This stud carries a cam follower's wheel, overhung from a machine frame. Heights run from the frame's front face, plus toward the wheel.

- Needles: 25, 3 × 15.8 mm, corners R0.3, in a ring bored 27.03 with floors 15.83 apart. Play 0.03 mm; end play 0.1 to 0.3.
- Pressed-on end plate: bore 17.50, from 0 to +3.9, inner bore edge chamfered 0.7; needles run against it.
- Pressed-on eccentric bushing: bore 17.00, from 0 to -18.54, flared over the first 1 mm.
- Seal lip: bore 30.4, rubs at +21.4 to +22.0.
- Frame up to 19.5 thick; 5/8-18 UNF nut and washer 16.5 high, pulling 18 kN.
- 5/16 inch hex key at the wheel end.
- 3/16 inch drive-in grease fitting, 6 long, at the other; grease must reach the needles.
- Load: 24.7 kN at +11.9, from 0 to +180 degrees off the bushing's thick side. The fitter must see the unloaded side.
- 20,000 a year.

The needles need a hard raceway, while the shank must bend without cracking, so I use 16MnCr5, carburised except on the thread. It is cold headed with flange and socket, because bar would mostly become chips.

- Raceway: 27.03 - 2 × 3 - 0.03 = 21.0 mm; flange at +19.9, 16.0 from the plate. A relief sunk in the flange's face lets the raceway run past the needles' corners.
- Seats: 17.54 and 17.04 mm, each 0.04 tight. The R0.6 root clears the plate's chamfer; an R3 blend eases the step at the frame.
- Bending: 24,700 × 12.9 mm over 483 mm³ is 660 MPa, plus 85 from the nut. That is above the core's yield of about 600 MPa, so the shank's surface relies on its carburised case. Under a case 1 mm deep it is still 667 MPa, so the core yields a little there at full load. The shank doesn't fold: even all core, it would bear 600 MPa × 809 mm³ (plastic), about 485 Nm, against the load's 319.
- Flange: 31 mm across, stretching the lip 0.3 a side, with a lead-in.
- Grease: 4.76 mm port, 4.5 mm blind duct and a 2.5 mm radial hole at -90 degrees, the middle of the unloaded half. A dimple in the head marks that side.
- Tip at -38.1, which gives the nut full thread.

The part in FreeCAD (millimetres):

```python
"""Stud."""

import math
import FreeCAD as App
import Part
from FreeCAD import Vector

inch = 25.4
edge = 0.3  # small edge breaks
lead_angle = 30  # of the lead-ins, from the axis
slope = math.tan(math.radians(lead_angle))
drill_point = 118
stud_l = 1.5 * inch
thread_d = 5 / 8 * inch
tip_chamfer = 1.5
runout_l = 2.4  # of the rolled thread, inside the bushing
race_d, race_l = 21, 16
flange_t = 3.1
race_lead = 0.3  # leads the raceway into the needle set
seat_short = 0.4  # the seat ends inside the plate, so that only the plate bears on the bushing
seat_lead, blend_r = 0.9, 3  # the shank blends into the seat where it bends most
root_r = 0.6  # at the plate's shoulder
relief_r, relief_w = 0.5, 1.2  # sunk in the flange's face, so that the raceway runs on past the needles' corners
socket_af, socket_depth, socket_mouth_d = 8, 6, 9.6  # for a 5/16 inch hex key
port_d, port_chamfer = 3 / 16 * inch, 0.2  # open until the fitter drives in a 3/16 inch grease fitting
port_depth = 6.5
duct_d, duct_past, feed_d = 4.5, 1, 2.5  # axial and radial grease holes
feed_mouth_d = 3.1  # its countersink in the raceway
feed_turn = -90  # from the bushing's thick side, so that the radial hole stays unloaded over the whole setting
mark_d, mark_depth, mark_at = 2, 0.3, 8  # dimple on the side of the radial hole, which the fitter keeps away from the track
press_fit = 0.04  # of plate and bushing on the stud
rim_d = 31
plate_t = 3.9  # 0.8 of it stands proud of the ring
rim_lead = 1  # eases the seal's lip onto the rim
plate_bore = 17.5
frame_t = 0.75 * inch
bush_short = 0.02 * inch  # it ends inside the frame, so that the nut clamps the frame and locks the setting
bush_l = frame_t - bush_short
bush_bore = 17
seat_d, shank_d = plate_bore + press_fit, bush_bore + press_fit
tip_z = -stud_l
thread_z = -bush_l
runout_z = thread_z + runout_l
shank_z = runout_z + (shank_d - thread_d) / 2 / slope
blend_z = seat_short - seat_lead
middle_z = plate_t + race_l / 2
flange_z = plate_t + race_l
relief_z = flange_z + relief_w * slope
head_z = flange_z + flange_t
duct_depth = stud_l + middle_z + duct_past
feed_side = App.Rotation(Vector(0, 0, 1), feed_turn).multVec(Vector(1, 0, 0))


def point_length(d):
    """Height of the cone that a drill of this diameter leaves."""
    return d / 2 / math.tan(math.radians(drill_point / 2))


def circle_at(part, d, z):
    """The round edge of diameter d at height z."""
    rounds = [e for e in part.Edges if not e.Degenerated and isinstance(e.Curve, Part.Circle)]
    return [e for e in rounds if abs(2 * e.Curve.Radius - d) < 1e-3 and abs(e.Curve.Center.z - z) < 1e-3]


profile = [
    (0, tip_z), (thread_d / 2, tip_z), (thread_d / 2, runout_z), (shank_d / 2, shank_z),
    (shank_d / 2, blend_z), (seat_d / 2, seat_short), (seat_d / 2, plate_t),
    (race_d / 2 - race_lead * slope, plate_t), (race_d / 2, plate_t + race_lead),
    (race_d / 2, relief_z), (race_d / 2 + relief_w, flange_z),
    (rim_d / 2 - rim_lead * slope, flange_z), (rim_d / 2, flange_z + rim_lead),
    (rim_d / 2, head_z), (0, head_z), (0, tip_z)]
face = Part.Face(Part.makePolygon([Vector(r, 0, z) for r, z in profile]))
stud = face.revolve(Vector(0, 0, 0), Vector(0, 0, 1), 360)
stud = stud.makeChamfer(tip_chamfer, circle_at(stud, thread_d, tip_z))
stud = stud.makeChamfer(edge, circle_at(stud, rim_d, head_z))
stud = stud.makeFillet(blend_r, circle_at(stud, shank_d, blend_z))
stud = stud.makeFillet(root_r, circle_at(stud, seat_d, plate_t))
stud = stud.makeFillet(relief_r, circle_at(stud, race_d, relief_z))

# Hex socket with a chamfered mouth
corner_r = socket_af / 2 / math.cos(math.radians(30))
corners = [
    Vector(corner_r * math.cos(math.radians(60 * i)), corner_r * math.sin(math.radians(60 * i)), head_z)
    for i in range(6)]
socket = Part.Face(Part.makePolygon(corners + corners[:1])).extrude(Vector(0, 0, -socket_depth))
stud = stud.cut(socket)
stud = stud.cut(Part.makeCone(0, socket_mouth_d / 2, socket_mouth_d / 2, Vector(0, 0, head_z - socket_mouth_d / 2)))

# Grease way: port, axial duct, and radial hole under the needles
stud = stud.cut(Part.makeCylinder(port_d / 2, port_depth, Vector(0, 0, tip_z)))
stud = stud.cut(Part.makeCylinder(duct_d / 2, duct_depth, Vector(0, 0, tip_z)))
stud = stud.cut(Part.makeCone(duct_d / 2, 0, point_length(duct_d), Vector(0, 0, tip_z + duct_depth)))
stud = stud.makeChamfer(port_chamfer, circle_at(stud, port_d, tip_z))

middle = Vector(0, 0, middle_z)
feed = Part.makeCylinder(feed_d / 2, race_d / 2, middle, feed_side)
# The 90 degree countersink runs on outside the raceway
feed_mouth = Part.makeCone(
    0, feed_mouth_d, feed_mouth_d, middle + feed_side * ((race_d - feed_mouth_d) / 2), feed_side)
stud = stud.cut(feed.fuse(feed_mouth))

mark = feed_side * mark_at + Vector(0, 0, head_z - mark_depth)
stud = stud.cut(Part.makeCylinder(mark_d / 2, mark_depth, mark))
stud = stud.cut(Part.makeCone(0, mark_d / 2, point_length(mark_d), mark - Vector(0, 0, point_length(mark_d))))

result = stud
Part.show(result)
```
